Grippers for loads of 800 kg bolt to this flange at the end of a robot's wrist. Its outer face, the zero for all depths, must follow ISO 9409-1-160-11-M12: eleven M12 threads and one Ø12 pin hole on a 160 mm circle, and a Ø100 centring recess. Behind it is a hub whose front face lies at 29 mm, with a Ø195.85 spigot back to 60 mm and a Ø212 rim behind that. Twelve M10 screws on a 126 mm circle pass through the hub's 15 mm web into the gear unit that turns it. The load's centre may be 120 mm beyond the face, and the drive gives up to 4,000 N m about the axis. A 10 mm gauge pin must find the flange's zero angle from the side. It gets wet with coolant. Volume: 60 a year.

The flange is a shallow cup, turned from C45 hollow bar and drilled. Only the outside of its rim is painted. The face, which has to seat the tool, the recess, the holes and all that touches the hub stay bare, as paint in the clamped joint would creep and slacken the screws. Coolant would rust the recess and the open holes, so they are greased once the flange is screwed on; the joint itself stays dry.

The plate is 29 mm thick, and the M12 threads run right through it. The twelve M10 screws are sunk 12 mm, so that their heads stay below the face, and clamp 17 mm of steel. Tightened to about 44 kN each, they hold 12 × 44 × 0.15 × 0.063 = 5.0 kN m by friction, above the drive's 4.0. Their circle fits between the Ø100 recess and the tool's threads, and they are set 15° off these.

A skirt of Ø212, 8 mm thick, reaches back over the hub's spigot and centres the flange. It ends 1 mm before the hub's rim, so that the plate and not the skirt takes the clamping.

The recess is 8 mm deep, with a 60 mm hole behind it. The rim is Ø212 where the standard has Ø200, so tools must centre in the recess. A reamed 10 mm hole in the rim, in line with the Ø12 pin hole, takes the gauge pin.

CAD program (build123d, mm):

```python
"""Tool flange. z = 0 is the wrist centre: the outer face lies at z = 300, and depths from it run toward -z."""

import math
from typing import NamedTuple
from build123d import *

FLANGE = 300  # wrist centre to tool face
GLANDS = {2: (1.6, 2.7), 3: (2.4, 4)}  # an O-ring's cord: depth and width of its groove
PITCH = {3: 0.5, 4: 0.7, 5: 0.8, 6: 1, 8: 1.25, 10: 1.5, 12: 1.75, 16: 2, 20: 2.5}
CLEAR = {3: 3.4, 4: 4.5, 5: 5.5, 6: 6.6, 8: 9, 10: 11, 12: 13.5, 16: 17.5, 20: 22}
TAP_DRILL = {3: 2.5, 4: 3.3, 5: 4.2, 6: 5, 8: 6.8, 10: 8.5, 12: 10.2, 16: 14, 20: 17.5}
PLUG_PITCH = 1.5
PORT_THREAD = 16
ZERO_PIN = 10  # each axis is mastered by a pin or gauge in reamed holes on both of its links
UP = Plane.XY


def polar(radius, angle):
    return radius * math.cos(math.radians(angle)), radius * math.sin(math.radians(angle))


def radial(frame, angle, station):
    """A frame on another's axis whose z points outward at an angle, and whose x lies along that axis."""
    return Plane(origin=frame.offset(station).origin, x_dir=frame.z_dir, z_dir=frame.from_local_coords(polar(1, angle)) - frame.origin)


def ring(circle, count, first=0, centre=(0, 0)):
    """The places of a bolt circle."""
    return [(centre[0] + u, centre[1] + v) for u, v in (polar(circle / 2, first + 360 * k / count) for k in range(count))]


class Holes(NamedTuple):
    """Holes that enter at a station of a frame and run its way (+1 or -1)."""
    frame: Plane
    at: float
    way: int
    places: list
    d: float
    depth: float
    kind: str = "drilled"  # drilled, pointed, reamed, reamed blind, tapped, tapped through, or port


class Seat(NamedTuple):
    """A round machined face, bore or spigot, cut from the station mouth down to floor. boss stays standing; rim is where the lead-in lies."""
    frame: Plane
    mouth: float
    floor: float
    d: float
    places: list = [(0, 0)]
    boss: float = 0
    rim: float = None


class Flat(NamedTuple):
    """A machined flat or pocket between two corners, cut from the station mouth down to floor."""
    frame: Plane
    mouth: float
    floor: float
    low: tuple
    high: tuple
    radius: float = 12


class Shape(NamedTuple):
    """A turned shape about z: steps (diameter, from, to) outside and inside, and grooves of the same form."""
    outside: list
    inside: list = []
    grooves: list = []
    edge: float = 0.5
    recesses: list = []  # grooves in the bore


class ORing(NamedTuple):
    """An O-ring about z, at a station. On a spigot, d is the bore that it seals. In a face, d is its own bore, and its groove runs the way +1 or -1."""
    d: float
    at: float
    way: int = 0
    cord: int = 3


LEAD_IN = 1


def spun(points):
    """The solid that an outline of (radius, z) makes about z."""
    return Solid.revolve(Face(Wire.make_polygon([(r, 0, z) for r, z in points])), 360, Axis.Z)


def zero_hole(frame, at, way, place=(0, 0)):
    return Holes(frame, at, way, [place], ZERO_PIN, 12, "reamed blind")


def long_port(holes):
    """A port through a thick wall is tapped only at its mouth."""
    return holes.kind == "port" and holes.depth > PORT_THREAD + 5


def drill_depth(holes):
    return holes.depth + 3 * PITCH[holes.d] if holes.kind == "tapped" else holes.depth


def ring_bore(o_ring):
    return o_ring.d if o_ring.way else o_ring.d - 2 * GLANDS[o_ring.cord][0]


def gland(o_ring):
    """The groove of an O-ring on a spigot: (diameter, from, to)."""
    half = GLANDS[o_ring.cord][1] / 2
    return ring_bore(o_ring), o_ring.at - half, o_ring.at + half


def cutters(feature):
    """The solids that a feature takes away."""
    if isinstance(feature, ORing):
        (deep, wide), (d, z0, z1) = GLANDS[feature.cord], gland(feature)
        r0, r1 = d / 2, feature.d / 2 + 1
        if feature.way:
            r0, r1, z0, z1 = (d + feature.cord - wide) / 2, (d + feature.cord + wide) / 2, feature.at, feature.at + feature.way * deep
        return [spun([(r0, z0), (r1, z0), (r1, z1), (r0, z1)])]
    if isinstance(feature, Flat):
        (u0, v0), (u1, v1) = feature.low, feature.high
        face = outline([(u, v, feature.radius) for u, v in ((u0, v0), (u1, v0), (u1, v1), (u0, v1))])
        return [feature.frame.location * Pos(0, 0, feature.floor) * Solid.extrude(face, (0, 0, feature.mouth - feature.floor))]
    if isinstance(feature, Holes):
        r, z, way = feature.d / 2, feature.at, feature.way
        points = [(0, z - way * 0.2), (r, z - way * 0.2), (r, z + way * feature.depth)]
        if feature.kind == "tapped":
            core = TAP_DRILL[feature.d] / 2
            points += [(core, z + way * feature.depth), (core, z + way * drill_depth(feature))]
        if long_port(feature):
            core, step = r - PLUG_PITCH / 2, z + way * PORT_THREAD
            points[2:] = [(r, step), (core, step), (core, z + way * feature.depth)]
        if feature.kind == "reamed blind":
            points += [(r - 0.15, z + way * feature.depth), (r - 0.15, z + way * (feature.depth + 0.5))]
        points.append((0, points[-1][1] + way * 0.6 * points[-1][0] * (feature.kind in ("pointed", "reamed blind"))))
    else:
        r, inner, out = feature.d / 2, feature.boss / 2, math.copysign(1, feature.mouth - feature.floor)
        points = [(inner, feature.floor), (r, feature.floor), (r, feature.mouth), (inner, feature.mouth)]
        if feature.rim is not None and feature.boss:
            points[3:] = [(inner - LEAD_IN, feature.mouth), (inner - LEAD_IN, feature.rim), (inner, feature.rim - out * LEAD_IN)]
        elif feature.rim is not None:
            points[2:3] = [(r, feature.rim - out * LEAD_IN), (r + LEAD_IN, feature.rim), (r + LEAD_IN, feature.mouth)]
    solid = spun(points)
    return [feature.frame.location * Pos(u, v) * solid for u, v in feature.places]


def machine(*features):
    """Cuts seats, flats, grooves and holes from the part that is being built."""
    for feature in features:
        add(cutters(feature), mode=Mode.SUBTRACT)


def contour(steps, edge, sign):
    """The (radius, z) corners of turned steps, with a chamfer on each edge that stands out. sign: 1 outside, -1 inside. A cone has two diameters."""
    ends = [(d if isinstance(d, tuple) else (d, d)) for d, _, _ in steps]
    points = []
    for k, ((d0, d1), (_, z0, z1)) in enumerate(zip(ends, steps)):
        broken = sign > 0 or d0 > CLEAR[16]  # a screw's hole keeps its sharp seat
        before = broken * sign * (d0 - ends[k - 1][1]) / 2 if k else edge
        after = broken * sign * (d1 - ends[k + 1][0]) / 2 if k + 1 < len(steps) else edge
        points += [(d0 / 2 - sign * edge, z0), (d0 / 2, z0 + edge)] if edge and before >= edge and d0 == d1 > 0 else [(d0 / 2, z0)]
        points += [(d1 / 2, z1 - edge), (d1 / 2 - sign * edge, z1)] if edge and after >= edge and d0 == d1 > 0 else [(d1 / 2, z1)]
    return [p for k, p in enumerate(points) if not k or math.dist(p, points[k - 1]) > 1e-6]


def turned(shape):
    z0, z1 = shape.outside[0][1], shape.outside[-1][2]
    with BuildPart() as part:
        with BuildSketch(Plane.XZ):
            Polygon((0, z0), *contour(shape.outside, shape.edge, 1), (0, z1), align=None)
        revolve(axis=Axis.Z)
        if shape.inside:
            bore = contour(shape.inside, shape.edge, -1)
            if shape.inside[0][1] > z0:  # a blind end is square
                bore[:2] = [(bore[1][0], bore[0][1])]
            if shape.inside[-1][2] < z1:
                bore[-2:] = [(bore[-2][0], bore[-1][1])]
            add(spun([(0, bore[0][1]), *bore, (0, bore[-1][1])]), mode=Mode.SUBTRACT)
        for d, a, b in shape.grooves:
            add(spun([(d / 2, a), (d, a), (d, b), (d / 2, b)]), mode=Mode.SUBTRACT)
        for d, a, b in shape.recesses:
            add(rod(UP, d, a, b), mode=Mode.SUBTRACT)
    return part.part


def rod(frame, d, z0, z1, place=(0, 0)):
    """A plain cylinder along a frame's axis."""
    return frame.location * Pos(*place, min(z0, z1)) * Solid.make_cylinder(d / 2, abs(z1 - z0))


def outline(points):
    """A face from corners (x, y) or (x, y, radius)."""
    face = Face(Wire.make_polygon([(p[0], p[1], 0) for p in points]))
    for p in points:
        if len(p) > 2 and p[2]:
            face = face.fillet_2d(p[2], [min(face.vertices(), key=lambda v: math.dist((v.X, v.Y), p[:2]))])
    return face if face.normal_at().Z > 0 else -face


NOSE_D = 212


def drilled(blank, *features):
    with BuildPart() as part:
        add(blank)
        machine(*features)
    return part.part


HUB_SEAM = 240
HUB_WEB = 271
FLANGE_SCREWS = ring(126, 12, 15)
TOOL_FLANGE = Shape([(NOSE_D, HUB_SEAM + 1, FLANGE)], [(196, HUB_SEAM + 1, HUB_WEB), (60, HUB_WEB, FLANGE - 8), (100, FLANGE - 8, FLANGE)], edge=1)  # ISO 9409-1-160-11-M12
TOOL_CIRCLE = ring(160, 12, 90)
TOOL_FLANGE_SPOTS = Seat(UP, FLANGE + 1, FLANGE - 12, 17.5, FLANGE_SCREWS)
TOOL_FLANGE_HOLES = [Holes(UP, FLANGE - 12, -1, FLANGE_SCREWS, CLEAR[10], FLANGE - 12 - HUB_WEB), Holes(UP, FLANGE, -1, TOOL_CIRCLE[1:], 12, FLANGE - HUB_WEB, "tapped through"), Holes(UP, FLANGE, -1, TOOL_CIRCLE[:1], 12, 14, "reamed"),
                     zero_hole(radial(UP, 90, FLANGE - 15), NOSE_D / 2, -1)]

result = drilled(turned(TOOL_FLANGE), TOOL_FLANGE_SPOTS, *TOOL_FLANGE_HOLES)
```
